Users count the valve's turns on this fixed sleeve. Heights are from the bonnet's shoulder, on which it stands.

The bonnet has a spigot 11.95 mm across and 13.2 mm high, with a groove 10.8 mm across between 5.5 and 8.9 mm. A bushing 15.95 mm across comes down onto the spigot's top and must touch nothing else. The rising handle has a skirt bored 18.0 mm that slides outside this piece. The skirt's lower edge is at 3.9 mm when shut and rises 0.635 mm a turn for six turns. It carries divisions that need a fixed line to be read against.

A panel nut with a 17.7 mm minor diameter has to pass over the piece. The zero is matched at assembly, so the sleeve must turn freely first and then stay put against knocks. It is dry and indoors. 3,000 are needed each year.

Nothing loads this sleeve except knocks, and it stays dry, so I use 303 for quick cutting and turn it from bar. Matt chrome keeps glare off the scale.

The outside is 17.5 mm, which passes the panel nut and leaves 0.25 mm inside the handle's skirt. It is 12.2 mm high. The spigot stands 1 mm above it, so the bushing lands on the bonnet.

One upright line, from 0.6 to 8.7 mm, is the index for the handle's divisions. Seven cross ticks start at 3.9 mm and follow at 0.635 mm steps, one for each position of the skirt's edge; the zero tick is the longest. All are V cuts 0.15 mm deep.

A 4-40 set screw at 7.2 mm, a quarter turn from the index, bears in the spigot's groove. The sleeve can be turned to match the zero before it is tightened.

The part in CadQuery (millimetres):

```python
"""Barrel."""

import cadquery as cq

DRIVE_PITCH = 0.635
BARREL_SCREW = (2.84, 0.635, 3.2, 1.27)
TURNS = 6
EDGE = 0.3
MARK = 0.15  # depth of the engraved 90 degree lines
SPIGOT_D = 12
BARREL_D, BARREL_SCREW_AT = 17.5, 7.2
ZERO_AT, INDEX_FROM, INDEX_TO, TURN_TICK, ZERO_TICK = 3.9, 0.6, 8.7, (-10, 23), (-30, 23)
BARREL_H = 12.2

r = BARREL_D / 2
barrel = (
    cq.Workplane("XY")
    .circle(r)
    .extrude(BARREL_H)
    .faces("<Z")
    .chamfer(EDGE)
    .faces(">Z")
    .workplane()
    .hole(SPIGOT_D)
)

cross_hole = (
    cq.Workplane("YZ")
    .center(0, BARREL_SCREW_AT)
    .circle(BARREL_SCREW[0] / 2)
    .extrude(BARREL_D)
)
barrel = barrel.cut(cross_hole)

# A straight V line up the front
index_line = (
    cq.Workplane("XY", origin=(0, -r, INDEX_FROM))
    .polyline([(0, MARK), (2 * MARK, -MARK), (-2 * MARK, -MARK)])
    .close()
    .extrude(INDEX_TO - INDEX_FROM)
)
barrel = barrel.cut(index_line)

for turn in range(TURNS + 1):  # a tick for each turn, the longest at zero
    start, end = TURN_TICK if turn else ZERO_TICK
    tick = (
        cq.Workplane("XZ")
        .moveTo(r, ZERO_AT + turn * DRIVE_PITCH)
        .polygon(4, 2 * MARK)
        .revolve(end - start, (0, 0, 0), (0, 1, 0))
        .rotate((0, 0, 0), (0, 0, 1), start - 90)
    )
    barrel = barrel.cut(tick)

result = barrel
```
